At its four corners, a cart carrier's side bumper needs something to be screwed to. Design one piece that serves all four; that makes 600 a year.

Coordinates for one corner: x outward from the vehicle's centre line, y toward its end, z = 0 at the height of the bumper's fixing screws. The steel end wall's outer face is y = 612 and its side edge is x = 281. It has two M6 threads at x = 262, z = ±11. The bumper's carrier is a 3 mm sheet whose inner face is x = 288. An M5 x 8 screw comes through it from outside at y = 594, z = 0. At the two rear corners a load wheel turns close behind: it is 200 mm in diameter, with its axle at y = 495, z = 0 and its outer side at x = 280. A nose cover starts at y = 622, and screw heads must stay inside it.

Allow 150 N pushing inward on the bumper at this corner. It is splashed from the floor and wiped with disinfectant.

The two faces stand square to each other, so this is an angle: 3.04 mm stainless, laser-cut, folded once and tapped.

One leg lies on the end wall. With a 6 mm screw head it takes 9 of the 10 mm before the nose cover, so the sheet can't be much thicker. The other leg runs back past the wall's edge, with its outer face at x = 288 for the carrier. It has an M5 thread, so no nut has to be held behind it, where the wheel leaves no room for one. The screw's end stays 3 mm clear of the wheel's side, so a longer screw mustn't be used. Holes of 7 mm for the M6 screws leave play to line the bumper up.

The push acts about 20 mm from the bolted leg, which gives 3 N m. Across the two holes, 30 mm of the 44 mm height remain, and the stress is about 63 MPa.

All holes are symmetrical about mid-height, so the piece turned over fits the opposite corner.

The part in FreeCAD (millimetres):

```python
"""Corner bracket."""

import math

import FreeCAD as App
import Part
from FreeCAD import Vector

WIDTH = 615.9
SHEET = 3.04
SHEET_R = 4
FRAME_L = 1224
PANEL_X = WIDTH / 2
STUD_L = 20
SILL_X = PANEL_X - STUD_L
SILL_Z = 100
PANEL_MOUNTS = [-594, -198, 198, 594]
CORNER_SCREWS = [(262, SILL_Z - 11), (262, SILL_Z + 11)]


def folded(middle, t, r):
    """The section of a bent sheet, from the corners of its middle line."""
    start, corner, end = middle
    u = (start - corner).normalize()
    v = (end - corner).normalize()
    centre = corner + (u + v) * (r + t / 2)
    diagonal = (u + v) * math.sqrt(0.5)

    # one right-angle bend: inner and outer arcs share their centre
    a1, a2 = start + v * (t / 2), start - v * (t / 2)
    b1, b2 = end + u * (t / 2), end - u * (t / 2)
    i1, i2 = centre - v * r, centre - u * r
    o1, o2 = centre - v * (r + t), centre - u * (r + t)
    edges = [
        Part.LineSegment(a1, i1).toShape(),
        Part.Arc(i1, centre - diagonal * r, i2).toShape(),
        Part.LineSegment(i2, b1).toShape(),
        Part.LineSegment(b1, b2).toShape(),
        Part.LineSegment(b2, o2).toShape(),
        Part.Arc(o2, centre - diagonal * (r + t), o1).toShape(),
        Part.LineSegment(o1, a2).toShape(),
        Part.LineSegment(a2, a1).toShape(),
    ]
    return Part.Face(Part.Wire(edges))


x, y = SILL_X - SHEET / 2, (FRAME_L + SHEET) / 2
middle = [Vector(250, y, -22), Vector(x, y, -22), Vector(x, PANEL_MOUNTS[3] - 13, -22)]
bracket = folded(middle, SHEET, SHEET_R).extrude(Vector(0, 0, 44))

holes = [Part.makeCylinder(5 / 2, SHEET, Vector(SILL_X, PANEL_MOUNTS[3], 0), Vector(-1, 0, 0))]
for sx, sz in CORNER_SCREWS:
    holes.append(Part.makeCylinder(7 / 2, SHEET, Vector(sx, FRAME_L / 2, sz - SILL_Z), Vector(0, 1, 0)))

result = bracket.cut(holes)
Part.show(result)
```
